In a toy drone's belly, a soft lithium battery lies right under the circuit board. This part separates them and holds the battery's socket while the owner plugs and unplugs it at every flight.

Datum: craft centre, z 0 at the screw posts' tops, tail +y, mm.

- Screw posts at (±13.2, ±9) for 1.4 screws, shared with the board, whose underside is at z 1.
- Battery: 20 wide, y −11 to 27, top at z −0.5. It slides in from the tail and may swell to z 0.
- Bay side walls: x 10.45 to 11.45 on both sides at their tops, which are at z −3.5.
- Beyond y 20, the rear arms leave 16.4 of width.
- A slide switch hangs under the board: x 11.7 to 15.9, y −4.3 to 4.3, down to z −3.
- Socket: 6 × 6 × 4 housing, back centred at (0, 24.5, 5.2), mouth tilted 35° down toward the tail. It takes a plug 4.6 wide. Its wires leave forward. The canopy holds it from behind and above.
- 100,000 a year.

A flat 1 mm plate of ABS fills exactly the gap between posts and board, so the board's four screws clamp it and it needs none of its own. It is moulded in a straight-opening mould.

The plate is 23.2 mm wide over the bay and narrows to 14.6 mm between the rear arms. Skirts 3.5 mm deep stand on the bay's side walls and close the gap above them. A 0.4 mm chamfer on the plate's tail edge leads the battery in on both sides of the nest; the ends of the nest's cheeks, which the battery meets first, have one of 0.6 mm. Between the cheeks the nest fills the chamfer, which would leave 6 mm of square edge for a swollen battery to rub on, so the window under the housing's lowest edge has a 0.4 mm chamfer of its own, all round its underside.

The tail rises into a nest for the socket. The housing lies on a 35° ramp between two cheeks, with 0.07 mm of play on each side at the bottom. Pulling the plug drags the housing toward the tail, so two lips overlap its mouth by 0.55 mm a side and leave 4.9 mm for the plug. Ramp and lips both face upward, so the nest draws without a slide. The cheeks' inner faces are up to 3.05 mm high and would scrape along the mould if they stood upright, so they have 0.5° of draft, which widens the nest's top by 0.03 mm a side, to 0.1 mm of play. Under the housing the nest is hollowed 4 mm wide, which leaves two 2.1 mm walls in place of an 8.2 mm lump. They are still twice as thick as the plate, so its underside may sink a little below them, which does no harm there. The wires leave forward over the nest's front edge.

The model, in build123d:

```python
"""Bay roof. Walls the cell off from the flight board, whose screws hold it; its tail is the nest of the cell's socket."""

import math
from build123d import *

WALL = 1.0
SMALL_CLEAR = 1.6
SMALL_BOSS = 3.2
CELL_L = 38
CELL_FRONT = -11
BAY_HALF = 10.4
BAY_TOP = -3.5
BAY_REAR = CELL_FRONT + CELL_L
BAY_WALL = 1.2
BOARD_Z = 1
ROOF_T, ROOF_FRONT, ROOF_WAIST, ROOF_TAIL_W = 1, -10.8, 20, 14.6  # the roof leaves the cell 0.5 to swell
ROOF_Z = BOARD_Z - ROOF_T
BOARD_SCREWS = [(x, y) for x in (-13.2, 13.2) for y in (-9, 9)]
SOCKET_Y = 24.5
SOCKET_Z = 5.2
SOCKET_TILT = 35
SOCKET_BODY = (6, 6, 4)
SOCKET_PLAY, SOCKET_LIP, NEST_TOP = 0.07, 0.55, 3.4


def rib(w, l, tip, root, at=(0, 0), draft=0.6):
    """An oblong rib, pad or pocket, w by l at its tip, that widens toward its root."""
    grow = 2 * abs(root - tip) * math.tan(math.radians(draft))
    return Solid.make_loft([Wire.make_rect(w + g, l + g, Plane((*at, z))) for z, g in ((tip, 0), (root, grow))], True)


def cell_socket_place():
    """The socket's back; its mouth looks down and aft, out under the tail."""
    return Pos(0, SOCKET_Y, SOCKET_Z) * Rot(X=-SOCKET_TILT)


w, l, h = SOCKET_BODY
mouth = (cell_socket_place() * Pos(0, l, h / 2)).position.Y
with BuildPart() as roof:
    with BuildSketch(Plane.XY.offset(ROOF_Z)) as plan:
        with Locations((0, ROOF_FRONT)):
            Rectangle(2 * (BAY_HALF + BAY_WALL), ROOF_WAIST - ROOF_FRONT, align=(Align.CENTER, Align.MIN))
            Rectangle(ROOF_TAIL_W, BAY_REAR - ROOF_FRONT, align=(Align.CENTER, Align.MIN))  # narrow between the roots of the rear arms
        for x, y in BOARD_SCREWS:
            SlotCenterPoint((0, y), (x, y), SMALL_BOSS + 0.5)
        with Locations(*BOARD_SCREWS):
            Circle(SMALL_CLEAR / 2, mode=Mode.SUBTRACT)
    extrude(plan.sketch, amount=ROOF_T)
    chamfer(roof.edges().group_by(Axis.Y)[-1].sort_by(Axis.Z)[0], 0.4)  # lead-in for the cell; the nest fills its middle, where the window has its own
    # Skirts that stand on the bay's walls
    add([rib(BAY_WALL - 0.1, ROOF_WAIST - ROOF_FRONT - 1, BAY_TOP, ROOF_Z, (x * (BAY_HALF + BAY_WALL / 2 - 0.05), (ROOF_FRONT + ROOF_WAIST) / 2)) for x in (-1, 1)])
    # The socket lies between two cheeks, on a ramp, with its mouth behind two lips
    front, rear = SOCKET_Y - 2, mouth + 1
    add(rib(w + 2 * WALL + 0.2, rear - front, NEST_TOP, ROOF_Z, (0, (front + rear) / 2)))
    chamfer(roof.edges().filter_by(Axis.X).sort_by(Axis.Y)[-1], 0.6)
    with BuildPart(mode=Mode.SUBTRACT):
        with Locations(cell_socket_place() * Pos(0, l + SOCKET_PLAY, -h / 2)):
            Box(2 * w, 3 * l, 3 * h, align=(Align.CENTER, Align.MAX, Align.MIN))
        add(rib(w + 2 * SOCKET_PLAY, 3 * l, ROOF_Z, NEST_TOP + 1, (0, SOCKET_Y), 0.5), mode=Mode.INTERSECT)  # draft of the cheeks' inner faces
    add(rib(w + 2 * SOCKET_PLAY - 0.1, 2, ROOF_Z - 1, NEST_TOP + 1, (0, BAY_REAR + 1)), mode=Mode.SUBTRACT)  # window under the socket's lowest edge
    add(rib(w + 2 * SOCKET_PLAY - 0.1, 2, ROOF_Z + 0.4, ROOF_Z - 1, (0, BAY_REAR + 1), 45), mode=Mode.SUBTRACT)  # the window's chamfer: lead-in for the cell between the cheeks
    add(rib(w - 2 * SOCKET_LIP, 10, ROOF_Z - 1, NEST_TOP + 1, (0, BAY_REAR + 5)), mode=Mode.SUBTRACT)
    add(rib(w - 2 * WALL, BAY_REAR - front, BOARD_Z, NEST_TOP + 1, (0, (front + BAY_REAR) / 2 + 1)), mode=Mode.SUBTRACT)

result = roof.part
```
